For launch, a 38 kg antenna panel is clamped to the satellite at four points along its sides, and this part is one of those points; it sees 560 N along the panel's edge at 6 g. It fixes to the panel's edge member, a solid bar 35 mm high and 12 deep, and its bolt axis stands 20 mm out from that edge. With the bar's mid-height as datum, a release nut with a 90° cone, 20 mm at its base, bears from 54 mm below, and a bolt retainer with an M12 stud 14 mm long and a 26 mm head seats 32 mm above and sends its M6 bolt down to the nut. We need 420 a year.

The load enters at the nut, 54 mm below the bar's mid-height, so it twists the joint by 560 × 0.054 = 30 N m. I spread the fixing along the edge: a flange 82 mm long and 8 mm thick with two M5 screws 64 mm apart. The twist then puts 470 N on each screw, and with its share of the direct load about 550 N, all across the screw. The nut also stands 20 mm out from the edge, which adds 560 × 0.020 = 11 N m and pulls one screw with about 175 N; that is small beside an M5's preload.

The bolt runs in a column 86 mm long, 38 mm across beside the flange and 34 mm beyond it, which joins the flange through a web with 6.5 mm corner radii. Flange and web have the bar's full 35 mm height.

The upper end has an M12 thread 18 mm deep for the retainer. The lower end is countersunk to 20 mm at 90°, so the nut's cone takes the side load off the M6 bolt and lets go cleanly on release.

It is 6061-T6, milled from both ends, so column, web and flange come from one block without a weld.

The model, in build123d:

```python
"""Hold-down cup. x points away from the array's edge. Stowed, its low end sits on a separation nut, into which the bolt retainer's bolt is screwed."""

from build123d import *

NUT_CONE = (20, 3)  # base diameter and height of the nut's cone, which enters the cup's countersink and takes the shear off the bolt
ARRAY_T = 37.5
ARRAY_SKIN = 1
ARRAY_LAYER = 0.5
ARRAY_BACK = 1
RAIL_H = ARRAY_T - ARRAY_SKIN - ARRAY_LAYER - ARRAY_BACK
CUP_FIX = 32
CUP_OUT = 20
CUP_ENDS = (-54, 32)
PITCH = {2.5: 0.45, 3: 0.5, 4: 0.7, 5: 0.8, 6: 1, 8: 1.25, 10: 1.5, 12: 1.75, 16: 2}
CLEAR = {2.5: 2.9, 3: 3.4, 4: 4.5, 5: 5.5, 6: 6.6, 8: 9}
UP = (0, 0, 1)
DOWN = (0, 0, -1)
LEFT = (-1, 0, 0)
ON_BASE = (Align.CENTER, Align.CENTER, Align.MIN)


def drill(spots, way, d, depth):
    with Locations(*[Plane(spot, z_dir=way) for spot in spots]):
        Cylinder(d / 2, depth, align=ON_BASE, mode=Mode.SUBTRACT)


def countersink(spot, way, d):
    with Locations(Plane(spot, z_dir=way)):
        Cone(d / 2, 0, d / 2, align=ON_BASE, mode=Mode.SUBTRACT)


low, high = CUP_ENDS
with BuildPart() as piece:
    with BuildSketch() as plan:
        Rectangle(8, 2 * CUP_FIX + 18, align=(Align.MIN, Align.CENTER))
        Rectangle(CUP_OUT, 38, align=(Align.MIN, Align.CENTER))
        fillet([v for v in plan.vertices() if abs(v.X - 8) < 1e-4 and abs(v.Y) < 20], 6.5)
        with Locations((CUP_OUT, 0)):
            Circle(19)
    extrude(amount=RAIL_H / 2, both=True)
    with Locations((CUP_OUT, 0, low)):
        Cylinder(17, high - low, align=ON_BASE)
    drill([(CUP_OUT, 0, high)], DOWN, 12 - PITCH[12], high - low)
    drill([(CUP_OUT, 0, high)], DOWN, 12, 18)
    countersink((CUP_OUT, 0, low), UP, NUT_CONE[0])
    drill([(8, y, 0) for y in (-CUP_FIX, CUP_FIX)], LEFT, CLEAR[5], 8)

result = piece.part
```
